- Base of an emitter cartridge that users change by hand, without tools. It carries the needle, meters its air and locks in a rail. An unlocked cartridge must show.
- Datum: z = 0 at the rail's face, positive outward.
- Needle: 1 mm thick, from z = −2.5 to 7.5. A 2.2 mm contact tube round it has a 1.7 mm waist and a 4 mm head at −3.3, pressed by a spring with 1.4 N.
- Rail: 16 mm bore to −4.5, then a ledge to −6.3. Its keyhole is 12 mm, with lug slots 5.4 mm wide and 15.6 mm across, and nub slots 3.6 mm wide and 12.9 mm across, 72° away. Stops allow a 90° turn; they reach −10.6, with inner faces that widen from 6 mm radius to 6.05. The duct's lid lies at −11.
- Seal: 13.5 × 1.5 mm O-ring.
- Nozzle cap: starts at 1.8, with a 10.4 mm chamber and a rim 1.5 mm thick, of 23.2 mm outside diameter.
- Air: 0.5 MPa, at most 18 l/min.
- 24,000 a year.

Needle and tube are moulded in, so the tube's waist keys them. Glass-filled PBT insulates and is stiff enough for the lock.

- **Lock:** a thread would need several turns; two lugs lock in 90°. At 0.5 MPa the 16 mm bore pushes with 100 N, or 50 N a lug. Each is 5 mm wide, 2.4 mm thick and loaded about 1 mm from the stem: 50 × 1 / (5 × 2.4² / 6) = 10 MPa, before the stress rise at the 0.4 mm root radius. Nothing stops a user from turning the lock open under pressure, and the 100 N then throws the cartridge out, needle first. A warning by the sockets is asked of the label's designer, and the same in the manual of its writer: shut off air and power, and let the air run out, before turning.
- **Click:** two fingers, 0.95 mm thick, bend 0.21 mm over the stops. They bear on the nub's near edge, 5.3 mm from the root, so strain is 1.5 × 0.95 × 0.21 / 5.3² = 1.1%. Glass-filled PBT breaks at about 2.5%. A sharp root, moulded with perhaps 0.05 mm radius, would raise the strain there about 2.4 times, to 2.6%. So its outer side, which the click stretches, has a 0.4 mm radius: the rise is then about 1.2 times, to 1.3%. The radius ends 0.4 mm below the shoulder, inside the ledge's lead-in.
- **Grip:** six lobes, 26.4 mm across. Unlocked, they stand 30° off the neighbours'.
- **Air:** a 0.6 mm jet passes about 0.32 g/s, or 16 l/min. At 0.7 mm it would pass 22.
- **Cap joint:** a ring centres the chamber, and a 0.5 mm ridge melts into the rim.

The part in FreeCAD (millimetres):

```python
"""Needle holder."""

from math import acos, cos, radians, sin, sqrt, tan

import FreeCAD as App
import Part
from FreeCAD import Vector

LEAST_DRAFT = 0.6
SOCKET_D, LEDGE_X, LEDGE_BACK = 16, 4.5, 6.3
STEM_D = 11.6
STEM_WALL = 2
LUG_D = 15.2
LUG_W = 5
LUG_T = 2.4
LUG_X = LEDGE_BACK + 0.3
KEY_PLAY = 0.2
LEAD_IN = 0.5
FINGER_TURN, FINGER_R, FINGER_W, FINGER_T, FINGER_X = 72, 5.5, 3.6, 0.95, 10.7  # detent springs
ROOT_R = 0.4  # at the springs' roots, on the outer side, which a click stretches
NUB_R, NUB_L, NUB_FLANK = STEM_D / 2 + KEY_PLAY + 0.25, 1.2, 40  # their nubs ride over the stops and drop in behind them
RIDGE_W = 0.6
RIDGE_H = 0.5
SOCKET_RING = (13.5, 1.5)
SQUEEZE = {1.5: 0.2, 1: 0.25}  # by cord
SOCKET_RING_AT = 2.4
GRIP_D, LOBE_D, LOBE_R = 23.2, 26.4, 2.2
FLANGE_T = 1.8
RIM_T = 1.5
CHAMBER_D = 10.4
JET_D = 0.6
JET_R = 3.1
NEEDLE_D = 1
NEEDLE_L = 10
TIP_Z = 7.5
TAIL_Z = TIP_Z - NEEDLE_L
TUBE_D, TUBE_TOP, TUBE_HEAD, WAIST_D, WAIST_Z, WAIST_L = 2.2, 0.8, 4, 1.7, -1.7, 0.9
SPRING_X = 3.3
ORIGIN, Z_AXIS = Vector(0, 0, 0), Vector(0, 0, 1)


def turned(*points):
    """A solid of revolution about z from (radius, z) points."""
    profile = Part.makePolygon([Vector(r, 0, z) for r, z in points + points[:1]])
    return Part.Face(profile).revolve(ORIGIN, Z_AXIS, 360)


def drafted_block(length, width, x, z, end):
    """A block from z to end, centred on (x, 0), that narrows by the least draft."""
    inset = abs(end - z) * tan(radians(LEAST_DRAFT))
    sections = []
    for level, less in ((z, 0), (end, inset)):
        a, b = length / 2 - less, width / 2 - less
        corners = [(-a, -b), (a, -b), (a, b), (-a, b), (-a, -b)]
        sections.append(Part.makePolygon([Vector(x + u, v, level) for u, v in corners]))
    return Part.makeLoft(sections, True, True)


def seal_groove(bore, ring, land, z):
    """The four (radius, z) corners of an O-ring's groove, in rising z."""
    root, half = bore / 2 - (1 - SQUEEZE[ring[1]]) * ring[1], 2 * ring[1] / 3
    return [(land, z - half), (root, z - half), (root, z + half), (land, z + half)]


def grip_outline():
    """A round grip with six lobes, blended by 3 mm fillets."""
    grip, blend, lobe_at = GRIP_D / 2, 3, LOBE_D / 2 - LOBE_R
    reach = grip + blend
    turn = acos((reach**2 + lobe_at**2 - (LOBE_R + blend)**2) / (2 * reach * lobe_at))
    lobe = Vector(lobe_at, 0, 0)
    centre = Vector(reach * cos(turn), reach * sin(turn), 0)
    on_grip = centre * (grip / reach)
    on_lobe = lobe + (centre - lobe) * (LOBE_R / (LOBE_R + blend))
    chord = (on_grip + on_lobe) * 0.5 - centre
    middle = centre + chord * (blend / chord.Length)

    half = [on_lobe, middle, on_grip]
    points = [Vector(p.x, -p.y, 0) for p in reversed(half)] + [Vector(LOBE_D / 2, 0, 0)] + half
    points.append(Vector(grip * cos(radians(30)), grip * sin(radians(30)), 0))
    points.append(App.Rotation(Z_AXIS, 60).multVec(points[0]))
    edges = []
    for i in range(6):
        rotation = App.Rotation(Z_AXIS, 60 * i)
        p = [rotation.multVec(point) for point in points]
        edges += [Part.Arc(p[k], p[k + 1], p[k + 2]).toShape() for k in (0, 2, 4, 6)]
    return Part.Wire(edges)


def detent_finger():
    """A leaf spring on the holder's stem, with its nub toward +x."""
    root, tip, rise = 0.3 - LEDGE_X, -FINGER_X, NUB_R - FINGER_R + 0.2
    foot = 0.2 + rise / tan(radians(NUB_FLANK))
    leaf = drafted_block(FINGER_T + 2, FINGER_W, FINGER_R - FINGER_T / 2 + 1, root, tip)

    # cut to its thickness from outside, which leaves the radius at the root
    x, z, low = FINGER_R + ROOT_R, root - ROOT_R + 0.01, tip - 1
    outline = Part.makePolygon([Vector(u, FINGER_W, v) for u, v in (
        (FINGER_R, z), (FINGER_R - (z - low) * tan(radians(LEAST_DRAFT)), low),
        (x + 2, low), (x + 2, z + ROOT_R), (x, z + ROOT_R))])
    fillet = Part.Arc(Vector(x, FINGER_W, z + ROOT_R), Vector(x - ROOT_R / sqrt(2), FINGER_W, z + ROOT_R / sqrt(2)),
                      Vector(FINGER_R, FINGER_W, z))
    outside = Part.Face(Part.Wire(outline.Edges + [fillet.toShape()])).extrude(Vector(0, -2 * FINGER_W, 0))
    leaf = leaf.cut(outside)
    corners = [(NUB_R - rise, -foot), (NUB_R, -0.2), (NUB_R, 0.2), (NUB_R - rise, foot), (NUB_R - rise, -foot)]
    nub = Part.Face(Part.makePolygon([Vector(x, y, tip) for x, y in corners])).extrude(Vector(0, 0, NUB_L))
    finger = leaf.fuse(nub).removeSplitter()
    return finger.cut(turned((FINGER_R - 0.3, tip), (NUB_R + 0.1, tip), (NUB_R + 0.1, tip + 0.8)))


def weld_ring():
    """The holder's energy director, which melts into the cap's rim; the horn bears on the flange right behind it."""
    r = (GRIP_D - RIM_T) / 2
    return turned((r - RIDGE_W / 2, FLANGE_T), (r + RIDGE_W / 2, FLANGE_T), (r, FLANGE_T + RIDGE_H))


def make_contact_tube():
    """Crimped on the needle; its waist keys it in the holder, and its head meets the spring."""
    r, head, waist, bore = TUBE_D / 2, TUBE_HEAD / 2, WAIST_D / 2, NEEDLE_D / 2
    return turned((0, -SPRING_X), (head, -SPRING_X), (head, TAIL_Z), (r, TAIL_Z), (r, WAIST_Z), (waist, WAIST_Z), (waist, WAIST_Z + WAIST_L),
                  (r, WAIST_Z + WAIST_L), (r, TUBE_TOP), (bore, TUBE_TOP), (bore, TAIL_Z), (0, TAIL_Z - 0.3))


def make_lugs():
    """The two lugs on the stem, along x."""
    root, radius = stem - 0.05, 0.4
    x, z = root + radius, -LUG_X + radius
    outline = Part.makePolygon([Vector(r, 0, h) for r, h in (
        (root, z), (root, shoulder), (stem - 1, shoulder), (stem - 1, tail), (lug - LEAD_IN, tail),
        (lug, tail + LEAD_IN), (lug, -LUG_X), (x, -LUG_X))])
    fillet = Part.Arc(Vector(x, 0, -LUG_X), Vector(x - radius / sqrt(2), 0, z - radius / sqrt(2)), Vector(root, 0, z))
    section = Part.Face(Part.Wire(outline.Edges + [fillet.toShape()]))
    slab = Part.makeBox(2 * LUG_D, LUG_W, 2 * FINGER_X, Vector(-LUG_D, -LUG_W / 2, -FINGER_X))
    return section.revolve(ORIGIN, Z_AXIS, 360).common(slab)


land, stem, lug, tail, ring = SOCKET_D / 2 - 0.1, STEM_D / 2, LUG_D / 2, -LUG_X - LUG_T, CHAMBER_D / 2 - 0.05
shoulder, hole, bore = 0.3 - LEDGE_X, NEEDLE_D / 2, STEM_D / 2 - STEM_WALL

flange = Part.Face(grip_outline()).extrude(Vector(0, 0, FLANGE_T))
flange = flange.cut(Part.makeCylinder(ring, FLANGE_T))
body = turned((bore + 0.1, tail), (stem - LEAD_IN, tail), (stem, tail + LEAD_IN), (stem, shoulder), (land, shoulder),
              *seal_groove(SOCKET_D, SOCKET_RING, land, -SOCKET_RING_AT), (land, FLANGE_T),
              (ring, FLANGE_T), (ring, FLANGE_T + 1), (ring - 1, FLANGE_T + 1), (ring - 1, FLANGE_T),
              (2, FLANGE_T), (1.8, FLANGE_T + 1.4), (hole, FLANGE_T + 1.4), (hole, TAIL_Z), (2.3, TAIL_Z), (2.4, 0), (bore, 0))
holder = flange.fuse(weld_ring()).fuse(body).removeSplitter()
holder = holder.cut(make_contact_tube())

# lugs, with a radius at the root
holder = holder.fuse(make_lugs()).removeSplitter()

# frees the fingers
slot = drafted_block(LUG_D, FINGER_W + 2.1, 0, tail, shoulder)
holder = holder.cut(slot.rotated(ORIGIN, Z_AXIS, -FINGER_TURN))

finger = detent_finger()
for angle in (-FINGER_TURN, 180 - FINGER_TURN):
    holder = holder.fuse(finger.rotated(ORIGIN, Z_AXIS, angle))
holder = holder.removeSplitter()

# meters the air: 16 l/min at 5 bar
holder = holder.cut(Part.makeCone(JET_D / 2 + 0.2, JET_D / 2, FLANGE_T, Vector(JET_R, 0, 0)))

result = holder.removeSplitter()
Part.show(result)
```
